A bent steel bracket has to be held on a glove's finger without stitch holes in the steel, and this part does it, sewn through two layers of 1.5 mm cloth that lap by 18 mm. The bracket's base is 7.5 mm wide and 1 mm thick, lies on the cloth, and has a 2.5 mm hole in its middle; at each end it turns up, with inside bends of 1 mm radius and outer faces 20 mm apart. If only one end is loaded, 11.6 N acts 10 mm above the cloth along the finger. Sewing is done from above between the upturned ends, and the next finger's row is 22 mm away at the nearest. The yearly number is 100,000.

The load tries to rock the bracket with 0.116 N m, so I want stitches on both sides of the steel and a long foot. The pad is moulded in ABS, 16.2 x 14 x 2.2 mm, and ends about where the bracket's bends begin.

A groove 7.9 mm wide and 1 mm deep lies over the strip with 0.2 mm for glue on each side, under a 1.2 mm roof. A 2.3 mm peg enters the strip's hole and stops 0.3 mm short of its underside, so it can't hold the bracket off the cloth.

Two rows of three 1 mm holes stand 10.8 mm apart, which leaves 0.95 mm of plastic between groove and holes. When the pad rocks on its end, the far pair of stitches is 10.9 mm away and takes 11 N at most. The sides have 3° of draft, and the top edges are rounded to 0.6 mm.

The part in build123d (millimetres):

```python
"""Long pad."""

import math
from build123d import *

LONG_ANCHOR = 20
STRIP_T = 1
STRIP_W = 7.5
GLUE_GAP = 0.2  # round a strip, in its pad's groove
PEG_D = 2.3
PAD_W, PAD_T, PAD_R, PAD_END, PAD_SINK = 14, 2.2, 2, 1.9, 0.3
TACK_PITCH, TACK_HOLES, TACK_HOLE, TACK_ROWS = 2.8, 3, 1, 10.8  # two rows of stitches hold the pad


def slab(x0=-300, x1=300, y0=-300, y1=300, z0=-300, z1=300):
    """A box between these bounds."""
    return Solid.make_box(x1 - x0, y1 - y0, z1 - z0, Plane((x0, y0, z0)))


def pad_groove(length):
    return slab(-length / 2, length / 2, -STRIP_W / 2 - GLUE_GAP, STRIP_W / 2 + GLUE_GAP, -1, STRIP_T)


def turned(outline):
    """A round piece from its (radius, z) outline."""
    with BuildPart() as piece:
        with BuildSketch(Plane.XZ):
            Polygon(*outline, align=None)
        revolve(axis=Axis.Z)
    return piece.part


def post(d, z0, z1, draft=0.6):
    """A drafted round of diameter d at its free end z1."""
    root = d / 2 + abs(z1 - z0) * math.tan(math.radians(draft))
    return turned([(0, z0), (root, z0), (d / 2, z1), (0, z1)])


length = LONG_ANCHOR

with BuildPart() as piece:
    with BuildSketch():
        RectangleRounded(length - 2 * PAD_END, PAD_W, PAD_R)
    extrude(amount=PAD_T, taper=3)
    fillet(piece.edges().group_by(Axis.Z)[-1], 0.6)
    add(pad_groove(length), mode=Mode.SUBTRACT)
    add(post(PEG_D, STRIP_T, PAD_SINK))
    with GridLocations(TACK_PITCH, TACK_ROWS, TACK_HOLES, 2):
        Cylinder(TACK_HOLE / 2, 3 * PAD_T, mode=Mode.SUBTRACT)

result = piece.part
```
